A reader's cover turns on two friction hinges set back under a fixed roof. Design the arm that joins hinge to cover; one design should serve left and right. From the hinge's middle, cover shut, in mm: x right, y back, z up.

- Hinge leaf: hangs down, front face at y −5.5, M4 countersunk screws at x ±12.5, z −12.5. It resists with 1.2 N m.
- Cover: M4 inserts facing down at z 1.5, x ±12.5, y −61 and −83.
- Fixed roof: front edge at y −42.75, z 12 to 13.5.
- Fixed shelf: a strip from y −40 to −30, underside at z 5.5, with an open window behind it, 44 wide about x 0 and reaching back to y 2. The arm must stop against this strip at 82°.
- Pumps leave x −22.8 to 23 free.
- A magnet, 4 across and 2 thick, faces back at x 0, z −32.

We build 300 readers a year. That makes 600 arms a year.

A straight arm would run into the roof, so this one goes down from the hinge, forward under the roof's edge, up again and then forward under the cover. Three bends in a 40 mm strip do that. I use 4 mm 5052 aluminium, which bends well, laser cut and tumbled. The two cover holes at y −61 are the exception: their edge is 61 − 2.25 − 55.5 = 3.25 mm from the start of the bend, less than the sheet's thickness, and cut flat they would be pulled out of shape. Drill those two after bending.

The lower run and the upright both lie 49.5 mm from the hinge line. Shut, the upright's face clears the roof by 47.5 − 42.75 = 4.75 mm. Open, the lower run has swung up and passes in front of the same edge.

The thickness also sets the stop. The leaf's 5.5 mm plus 4 mm of arm puts the front face 9.5 mm from the axis, and that face meets the strip at 82°.

The weakest section crosses the cover's two 4.5 mm holes, where 31 mm of width is left. Even with the full hinge torque there, 1,200/(31 × 4²/6) = 15 MPa.

All holes are symmetrical about the middle, the magnet's included, so the arm fits either side.

The model, in CadQuery:

```python
"""Gooseneck. About the hinge line: it reaches round the fixed roof's edge."""

import cadquery as cq

SIDES = (-1, 1)
CLEAR = {2.5: 2.9, 3: 3.4, 4: 4.5, 6: 6.6}

TOP = 330
WALL = 4
INSERT_L = 8
PLATE_T = 4
BULK_TOP = 326
HINGE_W = 40
BARREL_R = 5.5
HINGE_HOLES = 25
HINGE_Z = BULK_TOP - PLATE_T - BARREL_R
LEAF_SCREWS = [(s * HINGE_HOLES / 2, -HINGE_HOLES / 2) for s in SIDES]  # x, z with the cover shut
NECK_R, NECK_TOP, NECK_END, NECK_HOLES = 49.5, TOP - WALL - INSERT_L - HINGE_Z, -90, (-61, -83)
NECK_SCREWS = [(s * HINGE_HOLES / 2, y) for y in NECK_HOLES for s in SIDES]
COVER_MAGNET = (0, -32)  # in the left gooseneck

t = PLATE_T
front, back = -BARREL_R - t, -BARREL_R
near, far = -NECK_R + t / 2, -NECK_R - t / 2

# Sheet bent to an inside radius of one thickness: corners as (y, z)
inside = [(far, NECK_TOP - t), (near, near), (front, near)]
outside = [(back, far), (far, far), (near, NECK_TOP)]

neck = (
    cq.Workplane("YZ")
    .polyline([
        (back, -6),
        (back, far),
        (far, far),
        (far, NECK_TOP - t),
        (NECK_END, NECK_TOP - t),
        (NECK_END, NECK_TOP),
        (near, NECK_TOP),
        (near, near),
        (front, near),
        (front, -6),
    ])
    .close()
    .extrude(HINGE_W / 2, both=True)
)
for radius, corners in ((t, inside), (2 * t, outside)):
    for y, z in corners:
        neck = neck.edges(cq.selectors.NearestToPointSelector((0, y, z))).fillet(radius)

hinge_face = cq.Workplane("XZ", origin=(0, back, 0))
neck = (
    neck
    .copyWorkplane(hinge_face).pushPoints(LEAF_SCREWS).circle(4 / 2).cutBlind(t)
    .copyWorkplane(cq.Workplane("XY")).pushPoints(NECK_SCREWS).circle(CLEAR[4] / 2).cutThruAll()
    .copyWorkplane(hinge_face).pushPoints([COVER_MAGNET]).circle(4.1 / 2).cutBlind(t)
)

result = neck
```
